Fixed vanes behind the first rotor row of a turbomolecular pump must pass gas on and hinder its return, and they have to be put in from the side after the rotor is finished, as two equal halves (3,000 halves a year for 1,500 pumps). The halves surround a 34 mm rotor hub, and their rim is clamped in a 108 mm recess between spacer rings of 104 mm bore. Taking the rim's rear face as datum, the first row's blades, 46 to 103 mm across and slanted at 35° at the tips, steepening to 57° at the root, end 5 mm ahead of it and the next row starts 1 mm behind; a knock can shift the clamped column 0.5 mm forward, and no vane may then touch a blade turning at 60,000 rpm in high vacuum.

A half disc of 0.5 mm sheet can carry all its vanes if each is slit free on three sides and bent from its spoke. One stamping then replaces many fitted blades. 5052-H32 takes the bend, whose inside radius equals the sheet thickness.

- **Vanes:** 17 per half are bent to 32°, against the slant of the rotor blades. Each is cut from the sheet between two spokes, so their number sets their height. Here the part is 4.2 mm high and leaves 0.8 mm to the blades, or 0.3 mm after a 0.5 mm shift. With 30 vanes in the full circle instead of 34, it would be 4.9 mm high and would touch during that shift.
- **Spokes:** 1.8 mm wide, or 0.8 mm along the split, they tie the inner ring to the rim.
- **Rim:** 1.7 to 2.4 mm wide, it stays flat so that the spacers can clamp it. Its 107.8 mm outside drops into the recess.
- **Bore:** 35.2 mm clears the hub by 0.6 mm.
- **Split:** each half stops 0.1 mm short of the centre line, so the pair cannot jam edge to edge.

The part in CadQuery (millimetres):

```python
"""Inlet stator half."""

from math import radians, sqrt, tan
import cadquery as cq

INLET = dict(root_d=46, vanes=34, vane_angle=32)
SHEET, STATOR_D, STATOR_BORE, STATOR_SPLIT = 0.5, 107.8, 35.2, 0.1
VANE_TIP_R, SPOKE, SLIT, VANE_BEND_R, BEND_K = 51, 1.8, 0.5, 0.5, 0.38


def vane_outline(stage, margin=0):
    """A vane in the flat, from the edge of its spoke on +x to the slit before the next; margin widens it by the slit."""
    pitch, corners = 360 / stage["vanes"], []
    radii = (stage["root_d"] / 2 - margin, VANE_TIP_R + margin)
    for angle, offset, order in ((0, SPOKE / 2, radii), (pitch, margin - SLIT - SPOKE / 2, radii[::-1])):
        slope = tan(radians(angle))
        corners += [(x, x * slope + offset * sqrt(1 + slope ** 2)) for x in order]
    return corners


def bend_allowance(stage):
    return radians(stage["vane_angle"]) * (VANE_BEND_R + BEND_K * SHEET)


stage = INLET

root, tip, free_tip, free_root = vane_outline(stage)
hinge = ((0, SPOKE / 2, SHEET + VANE_BEND_R), (1, SPOKE / 2, SHEET + VANE_BEND_R))
flap = (
    cq.Workplane("XY")
    .polyline([root, tip] + [(x, y - bend_allowance(stage)) for x, y in (free_tip, free_root)])
    .close()
    .extrude(SHEET)
)
vane = (
    cq.Workplane("XZ", origin=(0, SPOKE / 2, 0))
    .moveTo(root[0], 0)
    .lineTo(tip[0], 0)
    .lineTo(tip[0], SHEET)
    .lineTo(root[0], SHEET)
    .close()
    .revolve(stage["vane_angle"], (0, SHEET + VANE_BEND_R, 0), (1, SHEET + VANE_BEND_R, 0))
    .union(flap.rotate(*hinge, stage["vane_angle"]))
)

window = cq.Workplane("XY").polyline(vane_outline(stage, SLIT)).close().extrude(SHEET)
places = cq.Workplane("XY").polarArray(0, 0, 360 / stage["vanes"], stage["vanes"] // 2, fill=False)
half = (
    cq.Workplane("XY")
    .circle(STATOR_D / 2)
    .circle(STATOR_BORE / 2)
    .extrude(SHEET)
    .intersect(
        cq.Workplane("XY", origin=(0, STATOR_SPLIT, 0))
        .box(2 * STATOR_D, STATOR_D, SHEET, centered=(True, False, False))
    )
    .cut(places.eachpoint(window.val()))
    .union(places.eachpoint(vane.val()))
)

result = half
```
